We need 8,000 brackets a year to hold the rear ends of a serving robot's trays, four to a robot, each on a single aluminium post. The post is 40 mm wide with a slot for M5 nuts down its centre. Measured from the crossing of the post's centre line and the tray's fixing line, the tray hangs on 6 mm pins at x = ±34 and takes M5 screws at x = 0 and ±68. The front must be flat, because a 3 mm plastic liner lies on it, but the tray itself has to clamp on metal. A full tray end weighs 57 N, and guests may leave all the dishes 100 mm to one side, which twists the bracket with about 4.9 N m. The cover around it is 180 mm wide inside at the bracket's back, and narrows to 171 mm at its front face.

With only one post, the twist matters more than the weight. Two screws in the slot, 20 mm above and 20 below the line, turn 4.9 N m into 4.9 / 0.04 = 123 N a screw, an easy load for M5.

The bracket is flat S235, 5 mm thick, lasered. It is 64 mm high over the post's width, to hold both screws, and tapers to 24 mm at its ends, where little bending is left. At 160 mm long it reaches 12 mm past the outer tray screws and stays clear of the cover on each side.

Both post screws are countersunk so that the liner lies flat. Three 7.1 mm holes hold pressed-in M5 standoffs that pass through the liner and meet the tray. The pins press into reamed 6 mm holes, so they place the tray, and the screws only clamp it.

CAD program (CadQuery, mm):

```python
"""Spine beam."""

import cadquery as cq

BOTH = (1, -1)  # the two sides of a centre line
UPRIGHT_X = 80
BEAM_T, BEAM_SCREW, BEAM_SINK, BEAM_STANDOFF = 5, 20, 11.2, 7.1  # standoffs M5 reach through the liner, so that a tray is clamped metal on metal
TRAY_SCREW_X = (-68, 0, 68)
PEG_X = 34
PEG_D = 6


def mirrored(points):
    """The outline that points make with their mirror image in x."""
    return points + [(-x, y) for x, y in points[::-1]]


BEAM_POSTS, BEAM_PEGS = [(x, 0) for x in TRAY_SCREW_X], [(s * PEG_X, 0) for s in BOTH]
SPINE_BEAM_SCREWS = [(0, s * BEAM_SCREW) for s in BOTH]
outline = mirrored([(20, -BEAM_SCREW - 12), (UPRIGHT_X, -12), (UPRIGHT_X, 12), (20, BEAM_SCREW + 12)])

result = (
    cq.Workplane("XY")
    .polyline(outline)
    .close()
    .extrude(BEAM_T)
    .edges("|Z")
    .fillet(3)
    .faces(">Z")
    .workplane(origin=(0, 0, BEAM_T))
    .pushPoints(BEAM_POSTS)
    .hole(BEAM_STANDOFF)
    .pushPoints(BEAM_PEGS)
    .hole(PEG_D)
    .pushPoints(SPINE_BEAM_SCREWS)
    .cskHole(5.5, BEAM_SINK, 90)
)
```
